Two wheel arms and a brush deck swing on one 10 mm steel shaft across the robot. Something must keep each arm from sliding toward the deck.

On each side there is a 55 mm gap between two acetal bush flanges, each 18 mm across. One belongs to the deck, the other to the arm; they turn by up to 13° against each other. The shaft is pushed through all the bushes first, in an open tray, so your part has to go on afterwards from the side, by hand and without tools.

A wheel scrubbing sideways can push along the shaft with 150 N. Grit and dust get in, and nobody will grease it. We need 8,000 a year.

It must go on from the side, which rules out a plain tube. A C-shaped section snaps over the shaft instead: its bore is 10.1 mm and its mouth 9 mm, so the lips spring open by about 1 mm and close again behind the shaft. The mouth flares outward to guide it on.

Acetal springs back after snapping and slides dry on the steel shaft. But both flanges are acetal too, and acetal on acetal wears and squeaks without grease. Before it is made, the spacer's material must change to PBT, which runs well dry against acetal; snapping on strains it by only about 1%. Since the section is the same all along, it is extruded and sawn to length, with no mould to pay for.

At 54.6 mm it has 0.4 mm of end play in the gap, so it never clamps the bushes. The wall is 1.5 mm. The open ring has about 38 mm² of section, so 150 N gives only 4 MPa.

The part in CadQuery (millimetres):

```python
"""Spacer. Its z runs outward along the shaft from the robot's middle, and its mouth faces -y."""

import cadquery as cq

PIVOT_D = 10
BUSH_FLANGE = 2
ARM_IN = 97
LINK_HALF = 38


def both(*half):
    """Points of one side and, in turn, their mirror images."""
    return [*half, *[(-x, y) for x, y in reversed(half)]]


SPACER = (LINK_HALF + BUSH_FLANGE + 0.2, ARM_IN - BUSH_FLANGE - 0.2)
SPACER_BORE, SPACER_D, SPACER_MOUTH = PIVOT_D + 0.1, 13.1, 9

z0, z1 = SPACER
section = cq.Workplane("XY", origin=(0, 0, z0))

mouth = (
    section
    .polyline(both((SPACER_MOUTH / 2, 0), (SPACER_MOUTH / 2, -3), (SPACER_MOUTH / 2 + 2, -5), (SPACER_MOUTH / 2 + 2, -8)))
    .close()
    .extrude(z1 - z0)
)

# A C that snaps onto the shaft once this is through its bushes.
spacer = (
    cq.Workplane("XY", origin=(0, 0, z0))
    .circle(SPACER_D / 2)
    .circle(SPACER_BORE / 2)
    .extrude(z1 - z0)
    .cut(mouth)
)

result = spacer
```
